This part closes the tip of a cable trolley's arm and carries what meets the end of the span.
- Datum: the screw line at the arm's tip, 26 mm above the centre of an 8 mm rope.
- Two side cheeks stand 58 mm apart. Each has two holes for M5 screws, 7 mm above and below the datum. Their rounded ends reach 12 mm beyond it.
- Behind the datum a rope sheave, 22 mm wide, turns midway between the cheeks. Its rim comes within 9 mm of the screw line.
- Two rubber buffers, 25 mm across and 10 mm high with M6 studs 10 mm long, face along the rope. They must touch before the cheeks do.
- A magnetic sensor with an M8 x 1 barrel, 40 mm long, looks straight down at the rope from 5 mm above its surface. Its height must be adjustable.
- The drive can push the buffers against the end stop with 340 N.
- Outdoors, in rain. 80 a year.

One block can hold the cheeks apart, seat the buffers and guide the sensor, so I mill it from aluminium 6061-T6 and anodise it. It fills the 58 mm gap and is 28 mm high, which backs the 25 mm buffers fully. Two M5 threads in each side, 14 mm apart, keep it from turning.

It is 14 mm thick along the rope. The front face then lies 7 mm past the screw line and the buffers end at 17 mm, 5 mm beyond the cheeks. The same 14 mm takes the whole 10 mm stud, and the rear face stays 2 mm clear of the sheave. The buffers sit 14 mm either side of the middle, 3 mm apart, and each takes 170 N straight onto the face.

The sensor's thread runs through the full height between them, so the barrel screws up or down to set its gap. A thin M8 x 1 nut on the block's top then locks it; 9 mm of the barrel stands out there. The block's underside is 8 mm clear of the rope. The side holes pass 1.9 mm above and below the buffer threads.

The part in CadQuery (millimetres):

```python
"""Nose block. Closes an arm's tip, and carries its buffers and the sensor for the rope's marks; z along the rope."""

import cadquery as cq

ARM_GAP = 58
CHEEK_IN = ARM_GAP / 2
NOSE_H = 28
NOSE_SCREWS = [(0, -7), (0, 7)]
BUFFERS = [(-14, 0), (14, 0)]
BLOCK = 14
PITCH = {2.5: 0.45, 3: 0.5, 4: 0.7, 5: 0.8, 6: 1, 8: 1.25}


def tap(side, screw, depth):
    """Blind tapped holes for the nose screws, from one cheek inwards: the thread, then the core drilled deeper."""
    mouth = cq.Workplane("YZ", origin=(side * CHEEK_IN, 0, 0)).pushPoints([(y, 0) for _, y in NOSE_SCREWS])
    thread = mouth.circle(screw / 2).extrude(-side * depth)
    core = mouth.circle((screw - PITCH[screw]) / 2).extrude(-side * (depth + 3 * PITCH[screw]), combine=False)
    return thread.union(core)


part = cq.Workplane("XY").box(ARM_GAP, NOSE_H, BLOCK).edges("|Z").fillet(2)
part = part.cut(cq.Workplane("XY").pushPoints(BUFFERS).circle(6 / 2).extrude(BLOCK / 2, both=True))
# fine thread M8 x 1 for the sensor, not the coarse pitch in the table
part = part.cut(cq.Workplane("XZ").circle(8 / 2).extrude(NOSE_H / 2, both=True))
for side in (-1, 1):
    part = part.cut(tap(side, 5, 12))

result = part
```
